The rear wheels of a rover each need a hub between bearings, motor and wheel: 600 a year.

Take the wheel disc's inner face as zero and measure back toward the motor. The disc is 2.5 mm thick, is centred by a 6 mm hole and is held by six M3 x 8 countersunk screws on a 15 mm circle. Two bearings, 15 x 24 x 5 with a 13 mm spacer between, fill the stretch from 13 to 36 mm. Their inner rings, 17.9 mm across, turn with the hub and must be held both ways.

A steel hexagon on the motor's shaft, 10 mm across flats, lies from 24.5 to 35.5 mm and needs 0.2 mm of play; the shaft's tip is at 24. The gearbox's boss ends at 39.5.

The hub, with its bearings on, is pushed wheel end first through a 22 mm hole. It carries 83 N in a bump, 8 mm behind the disc, and 1.15 N m.

Everything here is round about one axis, so the hub is turned from 6061-T6 bar, from both ends. It runs 38.5 mm back from the disc, 1 mm short of the gearbox's boss.

The journal is 15.005 mm, js6, for a light press fit in the inner rings. A 17 mm shoulder stops them on the wheel side without touching the seals, and a groove of 14.3 mm takes a circlip behind.

The flange is 21 mm across, the most that passes the 22 mm hole with some room. The disc's screws reach 5.5 mm in, so the threads are 6.5 deep and the drill goes to 8. The flange is 9.5 mm thick to keep those holes inside it, since they would break out of the 17 mm shoulder.

The inner end has a broached hexagon socket, 10.2 mm across flats and 15 deep, with a drilled relief beyond for chips and a conical mouth. A 5.96 mm pilot centres the disc.

The part in OpenSCAD (millimetres):

```openscad
// Rear hub.
//
// z = 0 is its end at the motor, and z runs toward the wheel; the disc's inner face lies at z = 38.5.
// Names that end in _Y are places measured out from the rover's middle plane.

$fn = 96;
eps = 0.01;

MECANUM_Y = 129;
MOTOR_Y = 91;  // face of the gearbox
BOSS_L = 6.5;
BEARING_BORE = 15;
BEARING_W = 5;
BEARING_GAP = 13;
BEARING_SPAN = 2 * BEARING_W + BEARING_GAP;
JOURNAL_D = BEARING_BORE + 0.005;
CIRCLIP_GROOVE = [14.3, 1.1];  // DIN 471, 15 x 1
CARRIER_T = 1.5;
HOUSING_L = 33;  // brings the outer bearing out to the wheel
HOUSING_LIP = 1.5;
HOUSING_Y = MOTOR_Y + CARRIER_T;
SEAT_L = HOUSING_L - HOUSING_LIP;
HUB_Y = MOTOR_Y + BOSS_L + 1;
JOURNAL_END = HOUSING_Y + SEAT_L - HUB_Y;
SHOULDER_D = 17;
DOG_AF = 10;
SOCKET_AF = DOG_AF + 0.2;  // takes up what the two axes are apart
SOCKET_L = 15;
SOCKET_DRILL = 17;
SOCKET_MOUTH = 12;
FLANGE_D = 21;
FLANGE_T = 9.5;
FLANGE_PCD = 15;
FLANGE_TAP = 6.5;
FLANGE_DRILL = 8;
PILOT_D = 6;
PILOT_L = 6;
SPACER_FACE = 8;
DISC_TURN = 45;
REAR_HUB_L = MECANUM_Y + SPACER_FACE - HUB_Y;

// Journal, circlip groove and hexagon socket; end: the outline at the wheel, as [radius, z].
module hub(end) {
    r = JOURNAL_D / 2;
    drill = DOG_AF / 2;
    mouth = SOCKET_MOUTH / 2;
    groove = JOURNAL_END - BEARING_SPAN;
    bore = [
        [0, SOCKET_DRILL + drill / tan(59)],
        [drill, SOCKET_DRILL],
        [drill, mouth - drill],
        [mouth, 0]
    ];
    floor_r = CIRCLIP_GROOVE[0] / 2;
    start = groove - CIRCLIP_GROOVE[1];
    journal = [
        [r - 0.3, 0],
        [r, 0.3],
        [r, start],
        [floor_r, start],
        [floor_r, groove],
        [r, groove],
        [r, JOURNAL_END],
        [SHOULDER_D / 2, JOURNAL_END]
    ];
    difference() {
        rotate_extrude()
            polygon(concat(bore, journal, end));
        translate([0, 0, -eps])
            cylinder(h = SOCKET_L + eps, r = SOCKET_AF / 2 / cos(30), $fn = 6);
    }
}

module flange_holes() {
    for (k = [0:5])
        rotate([0, 0, DISC_TURN + 30 + 60 * k])
            translate([FLANGE_PCD / 2, 0, REAR_HUB_L]) {
                translate([0, 0, -FLANGE_TAP])
                    cylinder(h = FLANGE_TAP + eps, r = 1.5);  // M3
                translate([0, 0, -FLANGE_DRILL])
                    cylinder(h = FLANGE_DRILL + eps, r = 1.25);
            }
}

back = REAR_HUB_L - FLANGE_T;
tip = REAR_HUB_L + PILOT_L;
r = PILOT_D / 2 - 0.02;

difference() {
    hub([
        [SHOULDER_D / 2, back],
        [FLANGE_D / 2, back],
        [FLANGE_D / 2, REAR_HUB_L],
        [r, REAR_HUB_L],
        [r, tip - 0.6],
        [r - 0.6, tip],
        [0, tip]
    ]);
    flange_holes();
}
```
